This piece joins the two rims of a pair of metal eyeglasses over the nose, in plain view. Measure from the nose's midplane, the height of the lens centres and the rims' mid-depth. Each rim is 2.1 mm deep and turned 4° about the vertical, its temple side toward the face. Its outer face is an arc of radius 26.4 mm, centred 35.5 mm out and 1.9 mm up, as far as a height of 8.7 mm; above that the radius is 17.8 mm, centred 27.2 mm out and 4.1 mm up. The nose needs the space below 8 mm height within 7 mm of the midplane, and everything more than 2 mm behind the rims' mid-depth. In the strength test one lens is held and 5 N pushes the other backward at its centre, 34.8 mm from the midplane. A fitter must be able to bend the piece cold. It is gold-coloured and meets sweat; 20,000 are needed a year.

The test bends the bar most at its far end: 5 N × 41.3 mm = 206 N mm. Since the load runs front to back, I put the metal there and make the bar an ellipse 3.1 mm deep but only 1.6 high. Just past the bar's end the section is about 2.9 by 1.54 mm, which gives 160 MPa. Stainless 316 yields at about 175 when moulded, so the margin is thin, but it stays ductile enough for pliers.

Metal injection moulding suits 20,000 a year and forms the arch, the shoulders and the decorative bead on each foot in one piece. The parting follows the bar's forward bow. Each foot is 2.2 mm thick with 0.35 mm rounded edges, and its seat is cut to the rim's outer curve, so that a braze about 4 mm long runs along the wire. Gold plating and clear lacquer finish it.

CAD program (FreeCAD, mm):

```python
"""Bridge: x to the wearer's left, y to the face, z up. Beside the feet the rims' mid-depth lies at y = 0.27, not 0."""

import FreeCAD as App
import Part
from FreeCAD import Vector
from math import atan2, cos, degrees, radians, sin

LENS_WIDTH, LENS_GAP = 50.4, 19.3
SPLIT, SPLIT_ANGLE = (24.7, 7.9), 13  # where the rim opens, and the way its edge faces there
LENS_ARCS = [(57, 19.2), (50, None), (45, 17.3), (125, 25.9), (40, 21.3), (30, None), (13, 19.2)]  # degrees, radius; None closes the outline
RIM_FACE = 0.9
RIM_DEPTH = 2.1
GROOVE_DEPTH = 0.4
RIM_WALL = RIM_FACE - GROOVE_DEPTH
WRAP = 4
BAR_HIGH, BAR_HALF = 1.6, 6.5
BAR_MIDDLE, BAR_END = (-1.7, 10.2), (-1.1, 9.5)  # y, z
SHOULDER = [(6, -1.2, 2.9, 8.8, 10.3), (7.2, -0.8, 2.9, 8.4, 10), (8.1, -0.4, 2.6, 7.6, 9.9), (9, 0, 2.2, 6.7, 9.3), (10.4, 0.1, 2.1, 6.9, 8.6)]  # x, y, depth, bottom, top
BAR_THICK, FOOT_THICK, FOOT_Y = 3.1, 2.2, 0.2  # front to back
FOOT = [(7.8, 8.6), (8.1, 5.2), (9.6, 4.3), (11, 4.3), (11, 8.6)]
FOOT_CORNER, FOOT_EDGE = 0.6, 0.35
FOOT_BEAD_AT, FOOT_BEAD_LEAN, FOOT_BEAD_D, FOOT_BEAD_LENGTH = (9.2, -0.7, 7.1), 14, 1, 3.6


def lens_arcs():
    """The lens edge as tangent arcs, from the split over the top: centre, radius, first angle, degrees."""
    angles = [SPLIT_ANGLE + sum(turn for turn, _ in LENS_ARCS[:i]) for i in range(len(LENS_ARCS) + 1)]
    normals = [Vector(cos(radians(a)), sin(radians(a)), 0) for a in angles]
    chords = [(b - a, r) for a, b, (_, r) in zip(normals, normals[1:], LENS_ARCS)]
    gap = sum((chord * r for chord, r in chords if r), Vector())
    brow, side = (chord for chord, r in chords if not r)
    closing = iter((gap.cross(side).z / side.cross(brow).z, gap.cross(brow).z / brow.cross(side).z))
    at, arcs = Vector(*SPLIT, 0), []
    for (turn, r), angle, normal, (chord, _) in zip(LENS_ARCS, angles, normals, chords):
        r = r or next(closing)
        arcs.append((at - normal * r, r, angle, turn))
        at = at + chord * r
    return arcs


def lens_outline(grow):
    edges = []
    for centre, r, angle, turn in lens_arcs():
        start, middle, end = (
            Vector(centre.x + (r + grow) * cos(radians(a)), RIM_DEPTH, centre.y + (r + grow) * sin(radians(a)))
            for a in (angle, angle + turn / 2, angle + turn)
        )
        edges.append(Part.Arc(start, middle, end).toShape())
    return Part.Wire(edges)


def upright_ellipse(centre, depth, height):
    """An ellipse across x, depth along y and height along z."""
    along_y, along_z = Vector(0, depth / 2, 0), Vector(0, 0, height / 2)
    if depth >= height:
        major, minor = along_y, along_z
    else:
        major, minor = along_z, -along_y
    return Part.Wire([Part.Ellipse(centre + major, centre + minor, centre).toShape()])


EYE = (
    App.Placement(Vector(LENS_GAP / 2, 0, 0), App.Rotation(Vector(0, 0, 1), WRAP))
    * App.Placement(Vector(LENS_WIDTH / 2, 0, 0), App.Rotation())
)

foot_points = [Vector(x, FOOT_Y + FOOT_THICK / 2, z) for x, z in FOOT]
foot = Part.Face(Part.makePolygon(foot_points + foot_points[:1])).extrude(Vector(0, -FOOT_THICK, 0))
corners = [e for e in foot.Edges if abs(e.Vertexes[0].Y - e.Vertexes[-1].Y) > 1e-6]
foot = foot.makeFillet(FOOT_CORNER, corners)
rims = [e for e in foot.Edges if abs(e.Vertexes[0].Y - e.Vertexes[-1].Y) < 1e-6]
foot = foot.makeFillet(FOOT_EDGE, rims)

shoulder = Part.makeLoft(
    [
        upright_ellipse(Vector(x, y, (bottom + top) / 2), depth, top - bottom)
        for x, y, depth, bottom, top in SHOULDER
    ],
    True,  # solid
    False,  # ruled
    False,  # closed
    8,  # highest degree
)

bead = Part.makeCylinder(FOOT_BEAD_D / 2, FOOT_BEAD_LENGTH, Vector(0, 0, -FOOT_BEAD_LENGTH / 2))
bead = bead.makeFillet(0.45 * FOOT_BEAD_D, [e for e in bead.Edges if isinstance(e.Curve, Part.Circle)])
bead = bead.rotated(Vector(0, 0, 0), Vector(0, 1, 0), FOOT_BEAD_LEAN).translated(Vector(*FOOT_BEAD_AT))

seat = Part.Face(lens_outline(RIM_WALL)).extrude(Vector(0, -2 * RIM_DEPTH, 0))  # seat for the rim
seat.Placement = EYE

# the bar bends in an arc that runs along x at the middle
bar_middle = Vector(0, *BAR_MIDDLE)
bar_drop = Vector(0, *BAR_END) - bar_middle
drop = bar_drop.Length
bar_radius = (BAR_HALF**2 + drop**2) / (2 * drop)
bar = Part.Face(upright_ellipse(bar_middle, BAR_THICK, BAR_HIGH)).revolve(
    bar_middle + bar_drop * (bar_radius / drop),
    Vector(1, 0, 0).cross(bar_drop),
    degrees(2 * atan2(drop, BAR_HALF)),
)

bridge = foot.fuse(shoulder).fuse(bead).cut(seat).fuse(bar)

result = bridge.fuse(bridge.mirror(Vector(0, 0, 0), Vector(1, 0, 0))).removeSplitter()
Part.show(result)
```
